The caster wheel of a toy car is a bought rubber ring on a rigid centre. This request is for the centre.

- Ring: 22 mm bore, 2 mm cord. It has to be stretched a little on its seat, and the finished wheel is 27 mm in diameter.
- Axle: plain steel, 2 mm × 24 mm, turning in holes in two plywood side pieces. The centre must hold the axle firmly, so that the axle turns with it and can't slide out.
- The side pieces' inner faces are 12.1 mm apart, the wheel midway. The wheel must stay near the middle without binding.
- Load: 14 N on the ring when a child leans on the car.
- The axle is pushed in by hand, without glue.
- Indoors, dry. 30,000 a year.

A 27 mm wheel on a 2 mm cord puts the ring's seat at 23 mm diameter. The ring is then stretched by 4.5%, enough to hold without glue. The groove follows the cord, 0.6 mm deep in a disc 24.2 mm across, so 1.4 mm of rubber stands proud of the rim. The disc is 2.8 mm thick, which leaves a lip of nearly 0.5 mm on each side.

A hub 5 mm across and 10.5 mm long does the centring: it leaves 0.8 mm to each side piece, and its small ends are all that can rub there. A 0.7 mm fillet joins it to the disc.

The bore guides the axle at 2.1 mm, and three crush ribs near its middle bite at 1.92 mm. The axle is therefore kept by the hub and needs no collars.

Acetal is stiff and slides well on wood. The part is moulded: two slides form the rim and groove, and two pins meet inside the bore.

The model, in OpenSCAD:

```openscad
// Caster pulley. Its groove seats the stretched O-ring; z = 0 is its middle.

$fn = 96;

SLIP_BORE = 2.1;
RIBS = 3;
RIB_BORE = 1.92;
RIB_W = 0.4;
RIB_L = 3;
RIB_RAMP = 0.6;
LEAD_IN = 0.3;
BORE_DRAFT = tan(0.5);
CASTER_D = 27;
RING_CORD = 2;  // a 22 x 2 O-ring, stretched 4.5% over its seat
PULLEY_D = 24.2;
PULLEY_W = 2.8;
PULLEY_HUB_D = 5;
PULLEY_HUB_L = 10.5;  // keeps the wheel between the cheeks, with 0.8 to spare a side
HUB_FILLET = 0.7;
eps = 0.01;

// Half section of a bore for a 2 mm shaft that widens from its middle, with a lead-in at each end.
module bore_section(low, high, bore, draft = 0) {
    middle = (low + high) / 2;
    mouth = bore / 2 + draft * ((high - low) / 2 - LEAD_IN);
    polygon([
        [0, low - eps],
        [mouth + LEAD_IN, low - eps],
        [mouth + LEAD_IN, low],
        [mouth, low + LEAD_IN],
        [bore / 2, middle],
        [mouth, high - LEAD_IN],
        [mouth + LEAD_IN, high],
        [mouth + LEAD_IN, high + eps],
        [0, high + eps]
    ]);
}

// The room in a bore that guides a shaft and grips it between ribs; z = 0 is the middle of both.
module push_bore(length, rib_length = RIB_L) {
    crest = RIB_BORE / 2;
    root = SLIP_BORE - RIB_BORE / 2;
    half = rib_length / 2;
    difference() {
        rotate_extrude()
            bore_section(-length / 2, length / 2, SLIP_BORE, BORE_DRAFT);
        for (i = [0 : RIBS - 1])
            rotate([0, 0, 30 + i * 360 / RIBS])
                rotate_extrude(angle = RIB_W / crest * 180 / PI)
                    polygon([
                        [crest, -half],
                        [root, -half - RIB_RAMP],
                        [root, half + RIB_RAMP],
                        [crest, half]
                    ]);
    }
}

module pulley_section() {
    hub_r = PULLEY_HUB_D / 2;
    outer = PULLEY_D / 2;
    half = [
        [SLIP_BORE / 4, PULLEY_HUB_L / 2],  // starts inside the bore
        [hub_r - 0.1, PULLEY_HUB_L / 2],
        [hub_r, PULLEY_W / 2],
        [outer, PULLEY_W / 2]
    ];
    difference() {
        offset(r = -HUB_FILLET) offset(delta = HUB_FILLET)
            polygon(concat(half, [for (i = [len(half) - 1 : -1 : 0]) [half[i][0], -half[i][1]]]));
        translate([(CASTER_D - RING_CORD) / 2, 0])
            circle(r = RING_CORD / 2);
    }
}

difference() {
    rotate_extrude() pulley_section();
    push_bore(PULLEY_HUB_L);
}
```
